An actuator raises a mower's deck by pushing on a pin. A crank holds the pin on one side of the actuator's eye. This part holds it on the other, so that the pin isn't a cantilever.

- The pin is an M8 bolt with a plain shank.
- A steel tube, 28 mm outside, runs parallel to the pin and turns with the crank. Its axis is 28 mm ahead of the pin's and 31 mm above it. The part takes its hold there.
- Along the pin, the crank's middle is 22.8 mm inboard of the eye's middle. The eye is 16 mm wide. The tube ends 19 mm outboard of the eye's middle.
- The actuator pushes and pulls with up to 1,500 N, roughly level. A tie rod on the same pin, 11.6 mm inboard of the crank's middle, resists with about half of that.
- Outdoors, with mud and vibration.
- One on each side of the mower, 600 a year.

With the eye much nearer to this part than to the crank, this part takes the larger share. Its middle lies 10.5 mm outside the eye's, and the tie rod beyond the crank adds to its load, so it carries (1,500 x 22.8 + 750 x 11.6) / 33.3 = 1,290 N.

A 4 mm plate of S235 is enough. The pin presses on its hole with 1,290 / (8 x 4) = 40 MPa. Where the plate meets the tube it is about 36 mm wide and bends at 28 mm from the pin, which gives some 42 MPa. It also fits the 11 mm between the eye and the tube's end.

The shape is a short link: 13 mm radius round the pin, 20 mm round the tube, and straight tangents between. The tube passes through a 28.3 mm hole, so the weld runs round it. The hole's play would let so thin a plate lean by 3.5 degrees, which is 2.5 mm at the pin, so a jig holds it square for welding, with a pin through its small hole and the crank's. The pin's hole is 8.3 mm, which lets the bolt go in after welding. Laser cutting gives the outline and both holes in one go. Tumbling follows, and powder coat only after welding, as it would spoil the weld.

The model, in CadQuery:

```python
"""Lift ear. The origin is the crank's pivot; x runs to the mower's rear, y up."""

from math import acos, atan2, cos, degrees, dist, radians, sin
import cadquery as cq

PLATE = 4
PIN_HOLE = 8.3  # for the actuators' M8 pins
ROD_ARM = (-22, 90)
TUBE_ARM = (-50, 121)
LIFT_TUBE = 28


def polar(r, angle, centre=(0, 0)):
    return (centre[0] + r * cos(radians(angle)), centre[1] + r * sin(radians(angle)))


def heading(a, b):
    return degrees(atan2(b[1] - a[1], b[0] - a[0]))


def lever(a, ra, b, rb):
    """An outline that wraps two eyes, each with its centre and radius."""
    way, spread = heading(a, b), degrees(acos((ra - rb) / dist(a, b)))
    return (
        cq.Workplane("XY")
        .moveTo(*polar(ra, way + spread, a))
        .threePointArc(polar(ra, way + 180, a), polar(ra, way - spread, a))
        .lineTo(*polar(rb, way - spread, b))
        .threePointArc(polar(rb, way, b), polar(rb, way + spread, b))
        .close()
    )


result = (
    lever(ROD_ARM, 13, TUBE_ARM, 20)
    .moveTo(*ROD_ARM)
    .circle(PIN_HOLE / 2)
    .moveTo(*TUBE_ARM)
    .circle((LIFT_TUBE + 0.3) / 2)
    .extrude(PLATE / 2, both=True)
)
```
